Each of a motor's twelve stator teeth needs a former on which its coil is machine-wound, away from the motor. Lengths count rearward from the stack's front face; radii from the motor axis.

- Tooth: 4.2 mm wide, 23.1 mm long, free from radius 17 to 25. The former slides on from outside.
- Coil: 68 turns, wire up to 0.513 mm. Film 0.2 mm thick can insulate wherever the former does not.
- Yoke: slides on from the rear, with inner flats at radius 25 and a groove 4.26 mm wide and 0.68 mm deep over each tooth. It must stop level with the stack's front.
- Connection board: underside at 28.4; takes two 0.6 mm pins per coil, at radius 16, 4.2 mm apart.
- Rotor: radius 15.65 up to 23.1, then 14.4 up to 24.6. It enters the stator from the front.
- Screw heads: 4.9 mm ahead of the stack.
- Winding up to class F heat, later cast in resin.
- 240,000 a year.

Copper needs the slot. A moulded flank of 0.6 mm would take about a fifth of the coil's 2.8 mm width beside the tooth, so the flanks stay open for the film. What remains is an outer cheek, with a saddle and an inner cheek at each end. PBT-GF30 is stiff enough in 0.9 mm cheeks.

The window is 4.3 by 23.4 mm, an easy fit on the tooth. The saddles are 0.8 mm thick, with 0.6 mm corners for the wire to bend round.

The rear inner cheek carries a block with two holes for the pins. It begins 23.9 mm back, behind the magnets, so it may reach in to radius 15. A small post on it sets the board's height.

A tapered nose at the rear guides the yoke's groove onto the tooth, and a ledge at the front stops the yoke. By itself the ledge would not stop it level: the yoke's push would carry the former forward by the window's 0.3 mm of play, and the yoke would end that far ahead of the stack. The yoke is therefore fitted with the stack front down, in a nest that carries the outer cheeks' front edges, 3.9 mm ahead of the stack. So backed, the formers cannot move forward. The stack rests on the front end of their windows, level with the ledges, which thus stop the yoke level. A ledge set 0.3 mm further back would need no backing, but the former would then bear on the stack's rear; the stack's length varies by half a sheet, 0.18 mm, and the yoke would be out by as much. The part is moulded on its side, with half a degree of draft from the middle; slides form the window and the pin holes.

CAD program (FreeCAD, mm):

```python
"""Tooth insulator. A bobbin for the tooth that lies along x, about its window's middle: an outer cheek, and at each end a saddle and an inner cheek.
A moulded flank would fill a fifth of the slot, so film closes the flanks.
The window's middle, z = 0, lies 11.7 mm behind the stack's front face. Sizes ending in _AT count from the motor's mounting face, 17 mm ahead of the stack."""

import math

import FreeCAD as App
import Part
from FreeCAD import Vector

SHEET = 0.35
SHEETS = 66
STACK_AT = 17
STACK = SHEET * SHEETS  # gauged to within half a sheet
TOOTH_W = 4.2
SLOT_FROM = 17
SLOT_TO = 25
TONGUE = 0.7
WINDOW_W, WINDOW_L, SADDLE_H, SADDLE_R, BOBBIN_DRAFT = TOOTH_W + 0.1, STACK + 0.3, 0.8, 0.6, 0.5
BOBBIN_AT, CHEEK_T, CHEEK_H, CHEEK_IN, CHEEK_OUT = STACK_AT + WINDOW_L / 2, 0.9, 3.9, 8.4, 12.2
FILM = 0.2
COIL_END = 2.8
TERMINAL_D = 0.6
TERMINAL_DEEP = 2.1
TERMINAL_R = 16
TERMINAL_PITCH = 4.2
BLOCK_FROM, BLOCK_W, BLOCK_AT, BLOCK_H = 15, 6.6, 40.9, 2.9  # the bobbin's terminal block
TERMINALS = [(TERMINAL_R, side * TERMINAL_PITCH / 2) for side in (-1, 1)]
LINK_GAP = 1.2
LINK_AT = STACK_AT + WINDOW_L + SADDLE_H + FILM + COIL_END + LINK_GAP


def bobbin_wall(x, z, wide, lean_by):
    """A wall of the bobbin between two x and two z, drafted both ways from the tooth's middle."""
    lean = wide / 2 * math.tan(math.radians(lean_by))
    wall = Part.makeWedge(x[0], 0, z[0], z[0] + lean, x[0] + lean,
                          x[1], wide / 2, z[1], z[1] - lean, x[1] - lean)
    return wall.fuse(wall.mirror(Vector(0, 0, 0), Vector(0, 1, 0)))


def round_tooth(x, long, wider):
    """The winding's bed, or what lies so much further out, along the tooth from x."""
    wide, high = WINDOW_W + 2 * wider, WINDOW_L + 2 * (SADDLE_H + wider)
    bed = Part.makeBox(long, wide, high, Vector(x, -wide / 2, -high / 2))
    return bed.makeFillet(SADDLE_R + wider, [e for e in bed.Edges if e.BoundBox.XLength > long / 2])


lean_by = BOBBIN_DRAFT

half, end, block = WINDOW_L / 2, WINDOW_L / 2 + CHEEK_H, BLOCK_AT - BOBBIN_AT
inner = (SLOT_FROM - CHEEK_T, SLOT_FROM)
bed = round_tooth(SLOT_FROM - 0.3, SLOT_TO - SLOT_FROM, 0)
walls = [
    bobbin_wall((SLOT_TO - CHEEK_T, SLOT_TO), (-end, end), CHEEK_OUT, lean_by),
    bobbin_wall(inner, (-end, -half), CHEEK_IN, lean_by),
    bobbin_wall(inner, (half, block + BLOCK_H), CHEEK_IN, lean_by),
    # terminal block, with a stand-off for the board between its two pins
    bobbin_wall((BLOCK_FROM, SLOT_FROM), (block, block + BLOCK_H), BLOCK_W, lean_by),
    bobbin_wall((BLOCK_FROM + 0.3, SLOT_FROM - 0.3), (block + 1, LINK_AT - BOBBIN_AT), 1.4, lean_by),
]
holes = [
    Part.makeCylinder(TERMINAL_D / 2, TERMINAL_DEEP, Vector(x, y, block + BLOCK_H), Vector(0, 0, -1))
    for x, y in TERMINALS
]  # only the pin's barbs bite
# a nose leads the yoke's groove on to the tooth, and a ledge stops the yoke level with the stack's front, while the fitting nest backs the outer cheek
nose_y = (TOOTH_W - 0.2) / 2
nose_lean = 2.2 * math.tan(math.radians(12))
nose = Part.makeWedge(-TONGUE, 0, -nose_y, nose_lean - nose_y, nose_lean - TONGUE,
                      TONGUE, 2.2, nose_y, nose_y - nose_lean, TONGUE - nose_lean)
nose.Placement = App.Placement(Vector(SLOT_TO - 0.1, 0, half), App.Rotation(Vector(1, 0, 0), 90))
ledge = bobbin_wall((SLOT_TO - 0.5, SLOT_TO + TONGUE), (-half - CHEEK_T, -half), CHEEK_IN, lean_by)
window = Part.makeBox(3 * SLOT_TO, WINDOW_W, WINDOW_L, Vector(-1.5 * SLOT_TO, -WINDOW_W / 2, -half))

bobbin = bed.multiFuse(walls + [nose, ledge])
for tool in holes + [window]:
    bobbin = bobbin.cut(tool)

result = bobbin.removeSplitter()
Part.show(result)
```
